- Holds the gears and motor of a small worm gear motor. Datum: output axis in the cover joint; x towards the motor, z out along the shaft.
- Cover: 46 x 32 mm, x -15 to 31. M2 x 8 screws at (-13, ±14), (20.5, 14), (29, -14), each through a 60° cone 3.38 wide, 0.7 high.
- The cover's own wall shuts the end at x = -15: 23.8 wide, 25.2 beyond x = -14.5, down to z = -18.4.
- Motor: face at x = 31, axis y 3.8, z -10.5, spigot 6.45. Two M3 x 4 screws from inside, 5.7 heads, at (y, z) (10.3, -16.0) and (-2.7, -5.0); they may enter 2 mm.
- Two pins, 2.97, at (12.52, 5.06) and (19.05, -4.10), lower ends z -18.3; gears start at z -12.3.
- Bush 8.02 x 3 from z -19.2, pushed with up to 200 N, 435 N in a jam.
- Depth up to 22 mm; -20 to 50 °C; 100,000 a year.

At 100,000 a year, with press fits that must hold at 50 °C, I choose zinc die casting. Seats and threads are cut afterwards in one set-up and the motor's seat in a second. Sides and floor are 1.5 mm, with 1° of draft inside and out so that the walls stay even. The motor face stays square and is formed by a slide. Its wall is 2 mm at the joint and thickens with depth, so the M3 x 4 screws enter 1.7 and 1.9 mm.

Two posts stop 0.15 mm below the gears and grip the pins in 2.95 mm holes, 0.02 tight. A 12 mm boss holds the bush over 0.8 mm of floor. In a jam the shear stress in that floor is 435/(π × 8 × 0.8) = 22 MPa, and a rib across the floor stiffens it. The lower screw's head reaches z -18.8, below the floor, so it gets a well 0.5 mm deep. A sill inside the open end overlaps the cover's wall and holds back grease.

The model, in FreeCAD:

```python
"""Housing."""

import FreeCAD as App
import Part
from FreeCAD import Vector
from math import cos, radians, sin, sqrt, tan

BOX_L, BOX_W, BOX_D, CORNER = 46, 32, 20, 2
FREE_END = -15
MOTOR_END = FREE_END + BOX_L
WALL, MOTOR_WALL, DRAFT, BLEND, INSIDE_R = 1.5, 2, 1, 0.5, 0.6
FLOOR = WALL - BOX_D
COLUMN_X, COLUMN_Y, SET_BACK = FREE_END + CORNER, BOX_W / 2 - CORNER, 10.5
COLUMNS = [
    Vector(COLUMN_X, COLUMN_Y, 0),
    Vector(MOTOR_END - SET_BACK, COLUMN_Y, 0),
    Vector(COLUMN_X, -COLUMN_Y, 0),
    Vector(MOTOR_END - CORNER, -COLUMN_Y, 0),
]
OPENING = 2 * (COLUMN_Y - CORNER)
JAMB, LAP, COVER_PLAY = 0.8, 0.7, 0.1  # the end wall laps over both columns and over a sill on the floor
RIB_W, RIB_H, WELL_L, WELL_W, WELL_DEPTH = 2, 1.2, 6.5, 5, 0.5  # sill and rib; room for a motor screw's head
CONE_D = 3.4
CONE_ANGLE = 30
BOSS_DRAFT = 5
M2 = 2
M2_PITCH = 0.4
M3_CLEAR = 3.4
M2_TAPPED, M2_DRILLED = 7, 8.5
DOWN = Vector(0, 0, -1)


def polar(radius, angle):
    return Vector(radius * cos(radians(angle)), radius * sin(radians(angle)), 0)


MOTOR_D = 24.4
MOTOR_Y, MOTOR_Z = (BOX_W - MOTOR_D) / 2, -10.5
MOTOR_FACE = Vector(MOTOR_END, MOTOR_Y, MOTOR_Z)
SPIGOT_HOLE = 6.5
MOTOR_PCD = 17
MOTOR_HOLES = [polar(MOTOR_PCD / 2, angle) for angle in (130, 310)]  # a straight key reaches both
FINE, COARSE = 0.5, 0.6  # modules: the worm and the first spur stage, the output stage
WHEEL_TEETH = 20
PINION_TEETH = 15
GEAR_TEETH = 30
WORM_PD = 5.8
CLUSTER_ANGLE = 22
CLUSTER = polar(COARSE * (PINION_TEETH + GEAR_TEETH) / 2, CLUSTER_ANGLE)
WHEEL_Y = MOTOR_Y - (WORM_PD + FINE * WHEEL_TEETH) / 2
WHEEL = Vector(
    CLUSTER.x + sqrt((FINE * (PINION_TEETH + GEAR_TEETH) / 2) ** 2 - (CLUSTER.y - WHEEL_Y) ** 2), WHEEL_Y, 0
)
PINS = [CLUSTER, WHEEL]
PRESS_BORE = 2.95
PIN_Z = -18.3
CHIP_D, CHIP_ROOM = 2.8, 0.5  # beyond a reamed seat
END_PLAY = 0.15
HUB_D = 6.2
POST_DRAFT = 2
WHEEL_W = 3.6
GEARS_Z = MOTOR_Z - WHEEL_W / 2
POST_Z = GEARS_Z - END_PLAY
BUSH_D = 8
REAR_BUSH_Z, REAR_BOSS_D, REAR_BOSS_Z = -19.2, 12, -16.5


def lean(z):
    """How far a drafted wall has moved at the depth z."""
    return -z * tan(radians(DRAFT))


def closed(points):
    return Part.makePolygon(points + points[:1])


def drafted(outline, z):
    """A solid from the outline down by z, narrower at the bottom."""
    bottom = outline.makeOffset2D(-lean(z), join=2).Wires[0].translated(Vector(0, 0, z))
    return Part.makeLoft([outline, bottom], True, True)


def end_wall_outline(outside, play):
    """The box's free end in plan: wider outside than between the columns."""
    y = OPENING / 2 - play
    half = [(COLUMN_X, y), (COLUMN_X - JAMB, y), (COLUMN_X - JAMB - LAP, y + LAP), (outside, y + LAP)]
    return [Vector(x, y, 0) for x, y in half + [(x, -y) for x, y in reversed(half)]]


def housing_pocket():
    """The room for the gears, open at the free end so that a key reaches the motor's screws."""
    wall_x, wall_y = MOTOR_END - MOTOR_WALL, BOX_W / 2 - WALL
    rise = wall_y - COLUMN_Y
    reach = sqrt(CORNER**2 - rise**2)  # where a column meets the side wall
    free_1, motor_1, free_2, motor_2 = COLUMNS
    a = free_1 + Vector(0, -CORNER, 0)
    b = free_1 + Vector(reach, rise, 0)
    c = motor_1 + Vector(-reach, rise, 0)
    d = motor_1 + Vector(reach, rise, 0)
    e = Vector(wall_x, wall_y, 0)
    f = motor_2 + Vector(0, CORNER, 0)
    g = motor_2 + Vector(-reach, -rise, 0)
    h = free_2 + Vector(reach, -rise, 0)
    i = free_2 + Vector(0, CORNER, 0)
    curves = [
        Part.Arc(a, free_1 + polar(CORNER, -45), b),
        Part.LineSegment(b, c),
        Part.Arc(c, motor_1 + polar(CORNER, -90), d),
        Part.LineSegment(d, e),
        Part.LineSegment(e, f),
        Part.Arc(f, motor_2 + polar(CORNER, 135), g),
        Part.LineSegment(g, h),
        Part.Arc(h, free_2 + polar(CORNER, 45), i),
    ]
    end = end_wall_outline(FREE_END - CORNER, 0)[::-1]
    curves += [Part.LineSegment(start, stop) for start, stop in zip(end, end[1:])]
    plan = Part.Wire([curve.toShape() for curve in curves])
    room = Part.Face(plan).extrude(Vector(0, 0, FLOOR))
    corners = [
        edge
        for edge in room.Edges
        if abs(edge.CenterOfMass.z - FLOOR / 2) < 0.01 and edge.CenterOfMass.x > COLUMN_X + 1
    ]
    room = room.makeFillet(INSIDE_R, corners)
    top = max(room.Faces, key=lambda face: face.CenterOfMass.z)
    return drafted(top.OuterWire, FLOOR)


def head_well():
    """Sunk in the floor under the head of the deeper motor screw"""
    z = FLOOR + BLEND
    wall_x = MOTOR_END - MOTOR_WALL - lean(z)
    y = MOTOR_Y + MOTOR_HOLES[0].y
    outline = closed([
        Vector(wall_x - WELL_L, y - WELL_W / 2, z),
        Vector(wall_x, y - WELL_W / 2, z),
        Vector(wall_x, y + WELL_W / 2, z),
        Vector(wall_x - WELL_L, y + WELL_W / 2, z),
    ])
    return drafted(outline, -BLEND - WELL_DEPTH)


def boss(centre, diameter, top, draft):
    """A drafted boss that stands on the floor."""
    height = top - FLOOR
    return Part.makeCone(
        diameter / 2,
        diameter / 2 - height * tan(radians(draft)),
        height,
        Vector(centre.x, centre.y, FLOOR),
    )


def rib(x, length):
    """A drafted rib across the floor; its ends are buried in the walls or columns."""
    profile = closed([
        Vector(x - RIB_W / 2, -length / 2, FLOOR),
        Vector(x + RIB_W / 2, -length / 2, FLOOR),
        Vector(x + RIB_W / 2 - lean(-RIB_H), -length / 2, FLOOR + RIB_H),
        Vector(x - RIB_W / 2 + lean(-RIB_H), -length / 2, FLOOR + RIB_H),
    ])
    return Part.Face(profile).extrude(Vector(0, length, 0))


def bore(centre, diameter, top, bottom):
    return Part.makeCylinder(diameter / 2, top - bottom, Vector(centre.x, centre.y, top), DOWN)


pocket, well = housing_pocket(), head_well()

# the motor's face stays square
side_profile = Part.Face(closed([
    Vector(FREE_END, -BOX_W, 0),
    Vector(MOTOR_END, -BOX_W, 0),
    Vector(MOTOR_END, -BOX_W, -BOX_D),
    Vector(FREE_END + lean(-BOX_D), -BOX_W, -BOX_D),
])).extrude(Vector(0, 2 * BOX_W, 0))
end_profile = Part.Face(closed([
    Vector(-BOX_L, -BOX_W / 2, 0),
    Vector(-BOX_L, BOX_W / 2, 0),
    Vector(-BOX_L, BOX_W / 2 - lean(-BOX_D), -BOX_D),
    Vector(-BOX_L, -BOX_W / 2 + lean(-BOX_D), -BOX_D),
])).extrude(Vector(2 * BOX_L, 0, 0))
housing = side_profile.common(end_profile)
housing = housing.makeFillet(CORNER, [e for e in housing.Edges if abs(e.CenterOfMass.z + BOX_D / 2) < 1])
housing = housing.cut(pocket)

# seat of the bush
housing = housing.fuse(boss(Vector(0, 0, 0), REAR_BOSS_D, REAR_BOSS_Z, BOSS_DRAFT))
# posts for the pins
for pin in PINS:
    housing = housing.fuse(boss(pin, HUB_D, POST_Z, POST_DRAFT))
housing = housing.removeSplitter()
housing = housing.makeFillet(
    BLEND,
    [e for e in housing.Edges if abs(e.CenterOfMass.z - FLOOR) < 0.01 and e.CenterOfMass.x > COLUMN_X],
)

# no blend where the end wall stands
end_wall = closed(end_wall_outline(FREE_END - CORNER, 0))
housing = housing.cut(drafted(end_wall, FLOOR))

# a rib that stiffens the floor against the bush's push, and the sill
housing = housing.fuse(rib(0, BOX_W - 2 * WALL))
housing = housing.fuse(rib(COLUMN_X - lean(FLOOR) + COVER_PLAY + RIB_W / 2, 2 * COLUMN_Y))
housing = housing.cut(well)

housing = housing.cut(bore(Vector(0, 0, 0), BUSH_D, REAR_BOSS_Z, REAR_BUSH_Z))
for pin in PINS:
    housing = housing.cut(bore(pin, PRESS_BORE, POST_Z, PIN_Z))
    housing = housing.cut(bore(pin, CHIP_D, POST_Z, PIN_Z - CHIP_ROOM))
for column in COLUMNS:
    housing = housing.cut(Part.makeCone(CONE_D / 2, 0, CONE_D / 2 / tan(radians(CONE_ANGLE)), column, DOWN))
    housing = housing.cut(bore(column, M2, 0, -M2_TAPPED))
    housing = housing.cut(bore(column, M2 - M2_PITCH, 0, -M2_DRILLED))

inward = Vector(-1, 0, 0)
housing = housing.cut(Part.makeCylinder(SPIGOT_HOLE / 2, MOTOR_WALL + BLEND, MOTOR_FACE, inward))
for hole in MOTOR_HOLES:
    centre = MOTOR_FACE + Vector(0, hole.y, hole.x)
    housing = housing.cut(Part.makeCylinder(M3_CLEAR / 2, MOTOR_WALL + BLEND, centre, inward))

result = housing.removeSplitter()
Part.show(result)
```
